Three times a year a toothed belt has to be anchored on top of an aluminium profile. The anchor stands over the profile's slot, which is 10.2 mm wide and takes an M5 nut, and holds an M5 draw screw whose axis lies 48 mm above the base at two of the anchors and 48.6 mm at the third, square to the slot. The belt comes in on the anchor's centreline and pulls with up to 210 N, preload and drive together. The anchor must be turned until it points at the belt, then locked, with a key from above before the next beam goes on. That beam leaves 91 mm of height. The draw screw is tightened from the side away from the belt.

A round post can be turned to any direction and held by one screw in its axis, so the part is made from 15.9 mm bright bar. Type 303 stainless cuts freely and needs no coating.

A 5.5 mm hole runs through the axis. From 38 mm up it widens to 9.5 mm, so an M5 x 50 screw sits inside and reaches 12 mm below the base. The belt's pull gives 210 x 48 = 10 N m at the foot, 26 MPa in the steel. To keep the post from tipping over its edge, 7.9 mm from the axis, the screw must hold about 1.3 kN, which an M5 does easily.

The cross hole is 6 mm at 48.3 mm, which leaves the M5 screw 0.5 mm up and down and so suits both heights, with a flat seat 9.5 mm wide for the draw screw's head on the far side. The post is 88 mm high, 3 mm under the limit.

The model, in CadQuery:

```python
"""Belt anchor. A screw inside holds it down, so its eye can be turned toward the belt"""

import cadquery as cq

CLEAR = {3: 3.4, 4: 4.5, 5: 5.5, 6: 6.6, 8: 9, 12: 13.5}  # ISO 273 medium
ANCHOR_D, ANCHOR_H, ANCHOR_EYE, ANCHOR_FLOOR, ANCHOR_SEAT, ANCHOR_BORE = 15.875, 88, 48.3, 38, 6.3, 9.5

eye = (
    cq.Workplane("YZ", origin=(0, 0, ANCHOR_EYE))
    .circle((CLEAR[5] + 0.5) / 2)
    .extrude(ANCHOR_D, both=True)
)
seat = (
    cq.Workplane("YZ", origin=(ANCHOR_SEAT, 0, ANCHOR_EYE))
    .circle(ANCHOR_BORE / 2)
    .extrude(ANCHOR_D)
)

anchor = (
    cq.Workplane("XY")
    .circle(ANCHOR_D / 2)
    .circle(CLEAR[5] / 2)
    .extrude(ANCHOR_H)
    .faces(">Z")
    .workplane(origin=(0, 0, ANCHOR_H))
    .hole(ANCHOR_BORE, ANCHOR_H - ANCHOR_FLOOR)
    .cut(eye)
    .cut(seat)
)

result = anchor
```
